The core of a servo rotor is built from two packs of sheets, each 28 mm long, and this is the sheet: 110 a motor, 2.2 million a year. A different sheet closes each pack.

The shaft's seat is 16.04 across. Its keyway is 3.0 wide with its floor 7.0 from the axis. Each pack carries eight flat-backed magnets, evenly spaced, 8.8 wide and 2.9 thick at the middle. Their crowns must reach radius 14.4.

The two rows of magnets must stand 7.5° apart to cancel cogging, yet both packs have to come from one die and fit one straight keyway. A pack must hold together while it is carried and pressed on.

Peak torque is 3.82 N m over the whole rotor and top speed 5,000 rpm. The magnets are bonded, and need something to set them square and stop them creeping sideways.

One die for two angles settles the shape. The inward key lies 3.75° off the middle of a magnet flat. Turn the second pack over and its magnets lie 3.75° to the other side, so the rows stand 7.5° apart on one keyway.

At 2.2 million a year the sheet is stamped from 0.5 mm M400-50A. Eight flats lie 11.5 from the axis, which puts the 2.9 mm magnets' crowns at 14.4. Each flat is 8.9 wide between nibs that rise to radius 12.9, so a magnet has 0.1 of play and can't creep. The nibs are about 0.6 wide at the root, a little more than the sheet's thickness.

The bore is 16, and the key is 2.95 wide and reaches in to 7.1. Four half-sheared pegs at radius 9.7 lock each sheet into the next. They sit under magnet middles, where the ring carries the least flux.

The part in FreeCAD (millimetres):

```python
"""Rotor lamination."""

import math
import FreeCAD as App
import Part
from FreeCAD import Vector

LEAD_IN = 0.3
SLOTS = 12
SHEET = 0.5
DIMPLE_D, DIMPLE_H, DIMPLE_FIT = 1.2, 0.25, 0.02  # the die presses each sheet's pegs into the pits of the next, and pierces the last sheet of a pack
POLES = 8
MAGNET_ROWS = 2
MAGNET_W = 8.8
CORE_FLAT = 11.5
CORE_R = 12.9
CORE_BORE = 16
SKEW = 360 / math.lcm(SLOTS, POLES) / MAGNET_ROWS  # the rows stand half a cogging period apart: 0.02 N m of cogging is left, peak to peak
TAB_W = 2.95
TAB_R = 7.1
ROTOR_DIMPLES = (9.7, 4, 45 + SKEW / 2)  # radius, count, first angle


def polar(shape, count, first):
    return [shape.rotated(Vector(0, 0, 0), Vector(0, 0, 1), first + i * 360 / count) for i in range(count)]


def rotor_sheet():
    sheet = Part.makeCylinder(CORE_R, SHEET)
    width = MAGNET_W + 0.1
    flat = Part.makeBox(4, width, SHEET, Vector(CORE_FLAT, -width / 2, 0))
    sheet = sheet.cut(polar(flat, POLES, SKEW / 2))  # a flat for each magnet, between nibs
    sheet = sheet.cut(Part.makeCylinder(CORE_BORE / 2, SHEET))
    tab = Part.makeBox(2, TAB_W, SHEET, Vector(TAB_R, -TAB_W / 2, 0))
    corners = [e for e in tab.Edges if e.BoundBox.ZLength > SHEET / 2 and e.CenterOfMass.x < TAB_R + 0.01]
    tab = tab.makeFillet(LEAD_IN, corners)
    return sheet.fuse(tab).removeSplitter()


radius, count, first = ROTOR_DIMPLES
last = False

part = rotor_sheet()
pit = Part.makeCylinder(DIMPLE_D / 2, SHEET if last else DIMPLE_H, Vector(radius, 0, 0))
part = part.cut(polar(pit, count, first))
if not last:
    peg = Part.makeCylinder((DIMPLE_D + DIMPLE_FIT) / 2, DIMPLE_H, Vector(radius, 0, SHEET))
    part = part.fuse(polar(peg, count, first)).removeSplitter()

result = part
Part.show(result)
```
